- Guides a flat lead out of a small servo's case, keeps dust and splashes out of the gap, and saves the lead from a sharp bend.
- Lead: five bonded cores of 0.8 mm, 4.0 × 0.8 overall.
- Datum: the wall's outer face. The wall is 1.4 thick, with a notch 5.6 wide and 3.0 high, upper corners rounded to 1 mm. A flat cover closes the notch from below as the case is screwed shut.
- Inside: 1.2 mm free behind the wall, 6.6 wide, and 0.6 below the notch.
- Outside: a slot 8 wide in the chassis, open at the top.
- The lead gets tugged when the plug is pulled.
- 100,000 a year.

The closing cover can do the sealing if the sleeve is soft and a little too big. I mould it in thermoplastic elastomer, with a neck of 5.9 × 3.6 mm for the 5.6 × 3.0 notch. Screwing the case shut squeezes the neck onto the lead, which seals the notch and grips the ribbon without glue.

A flange 0.9 thick on each side of the wall takes pull and push. They stand 1.475 apart on the 1.4 wall and overlap the notch by 0.4 all round, within the room behind it.

Outside, a tail reaches 5.2 mm from the wall and tapers from 3.0 to 2.1 high, so it gets more flexible toward its end and spreads the bend. The slot is 0.075 larger than the ribbon each way, so the sleeve threads on easily before the squeeze. The mould parts along the middle, and two flat cores form the slot.

The part in CadQuery (millimetres):

```python
"""Cable sleeve. Along x from the outer face of the case wall."""

import cadquery as cq

CASE_WALL = 1.4
SLIP = 0.15
SLEEVE_W, SLEEVE_H, SLEEVE_R, SLEEVE_OUT, SLEEVE_TIP_W, SLEEVE_TIP_H = 5.6, 3, 1, 5.2, 5.3, 2.1
SLEEVE_FLANGE, SLEEVE_FLANGE_T, SLEEVE_SQUEEZE = 0.4, 0.9, 0.6
CORE_D, CORE_COLOURS = 0.8, ("#1c1a1e", "#d9373f", "#ece6ee", "#f0b429", "#9a5a55")  # black, red, white, yellow, brown
FIT = SLIP / 2  # added once to the slot's width, to its height and to the gap between the flanges
CORES = len(CORE_COLOURS)
SLEEVE_REAR = -CASE_WALL - FIT - SLEEVE_FLANGE_T


def rounded_rect(width, height):
    return cq.Sketch().rect(width, height).vertices().fillet(SLEEVE_R).reset()


def ribbon_slot():
    return cq.Workplane("YZ").slot2D(CORES * CORE_D + FIT, CORE_D + FIT)


sleeve = (
    cq.Workplane("YZ")
    .placeSketch(
        rounded_rect(SLEEVE_W, SLEEVE_H).moved(cq.Location((0, 0, SLEEVE_FLANGE_T))),
        rounded_rect(SLEEVE_TIP_W, SLEEVE_TIP_H).moved(cq.Location((0, 0, SLEEVE_OUT))),
    )
    .loft(ruled=True)
)

# A flange on each side of the wall; between them the closed case squeezes the neck by a sixth, onto the ribbon
flange = (
    cq.Workplane("YZ")
    .placeSketch(rounded_rect(SLEEVE_W + 2 * SLEEVE_FLANGE, SLEEVE_H + 2 * SLEEVE_FLANGE))
    .extrude(SLEEVE_FLANGE_T)
)
neck_profile = (
    cq.Sketch()
    .rect(SLEEVE_W + SLEEVE_SQUEEZE / 2, SLEEVE_H + SLEEVE_SQUEEZE)
    .vertices(">Y")
    .fillet(SLEEVE_R)
    .reset()
    .vertices("<Y")
    .fillet(SLEEVE_R / 2)
    .reset()
)
neck = cq.Workplane("YZ").placeSketch(neck_profile).extrude(SLEEVE_REAR)

result = (
    sleeve.union(flange)
    .union(neck)
    .union(flange.translate((SLEEVE_REAR, 0, 0)))
    .cut(ribbon_slot().extrude(SLEEVE_OUT, both=True))
)
```
